On top of a shaker's 220 x 160 mm plastic block, this part traps six locking strips, 15 mm wide, that keep 48 column sockets from unscrewing. Seen from the block's middle, the sockets' 10 mm hexagons stand up through it in 8 by 6 places at 25 mm pitch about x = -8, and M3 screws hold it down at x = -81, 65 and 105, y = ±74.5. It also carries four guide posts at (-8 ± 96, ±50) and a line riser at (105, ±50), all with M3 threads in their feet, while 48 lines pass up near x = 98.5 within y = ±46. The strips lie sunk in grooves in the block, and under each of these six threads the block has a recess for a screw's head, 7.9 mm wide and 2.5 mm deep. The columns' orbit puts about 7 N of side force on the posts, 40 mm up; acid drips are normal, hands touch the edges, and 25 are made a year.

Drips of acid and frequent wiping call for 316 stainless, and a flat sheet does the whole job. It is laser-cut from 1.52 mm.

Holes of 17.5 mm clear the hexagons, 11.5 mm over their corners, by 3 mm all round. The webs left between them are 7.5 mm wide and cross each strip seven times, which holds it down along its length.

The posts and the riser are screwed on from below through 3.4 mm holes. With 7 N shared by four posts, 40 mm of height and 3 mm from a post's middle to its rim, each screw pulls with about 23 N, little for this sheet lying on its block.

A 93 x 7 mm slot passes the lines. The outline matches the block, with 3 mm corners. Both outer edges get 0.3 mm chamfers for the hands; four 3.5 mm holes near the corners hold the limp sheet down for that cut.

The model, in build123d:

```python
"""Column plate."""

from build123d import *

CLEAR = {3: 3.4, 4: 4.5, 5: 5.5}
SMALL_EDGE = 0.3
ALONG, ACROSS = 8, 6
COLUMN_PITCH = 25
BLOCK_L = 220
BLOCK_W = 160
BLOCK_R = 3
COLUMN_X = -8
COLUMNS = [(COLUMN_X + COLUMN_PITCH * (i - (ALONG - 1) / 2), COLUMN_PITCH * (j - (ACROSS - 1) / 2)) for j in range(ACROSS) for i in range(ALONG)]
PLATE_T, PLATE_HOLE = 1.52, 17.5  # the holes clear the sockets' hexagons
PLATE_SCREWS = [(x, s * 74.5) for s in (-1, 1) for x in (COLUMN_X - 73, COLUMN_X + 73, 105)]
INDEX_HOLE = 3.5
INDEX_HOLES = [(COLUMN_X + sx * 96, sy * 74) for sx in (-1, 1) for sy in (-1, 1)]
GUIDE_POSTS = [(COLUMN_X + sx * 96, sy * 50) for sx in (-1, 1) for sy in (-1, 1)]
RISER_X = 105
RISER_SCREWS = [(RISER_X, s * 50) for s in (-1, 1)]
SLOT_X, SLOT_L, SLOT_W = 98.5, 93, 7


def top_edges(builder):
    return builder.faces().filter_by(Axis.Z).sort_by(Axis.Z)[-1].outer_wire().edges()


def bottom_edges(builder):
    return builder.faces().filter_by(Axis.Z).sort_by(Axis.Z)[0].outer_wire().edges()


with BuildPart() as plate:
    with BuildSketch():
        RectangleRounded(BLOCK_L, BLOCK_W, BLOCK_R)
        with Locations(COLUMNS):
            Circle(PLATE_HOLE / 2, mode=Mode.SUBTRACT)
        with Locations(PLATE_SCREWS + GUIDE_POSTS + RISER_SCREWS):
            Circle(CLEAR[3] / 2, mode=Mode.SUBTRACT)
        with Locations(INDEX_HOLES):
            Circle(INDEX_HOLE / 2, mode=Mode.SUBTRACT)
        with Locations((SLOT_X, 0)):
            SlotOverall(SLOT_L, SLOT_W, rotation=90, mode=Mode.SUBTRACT)
    extrude(amount=PLATE_T)
    chamfer(top_edges(plate) + bottom_edges(plate), SMALL_EDGE)

result = plate.part
```
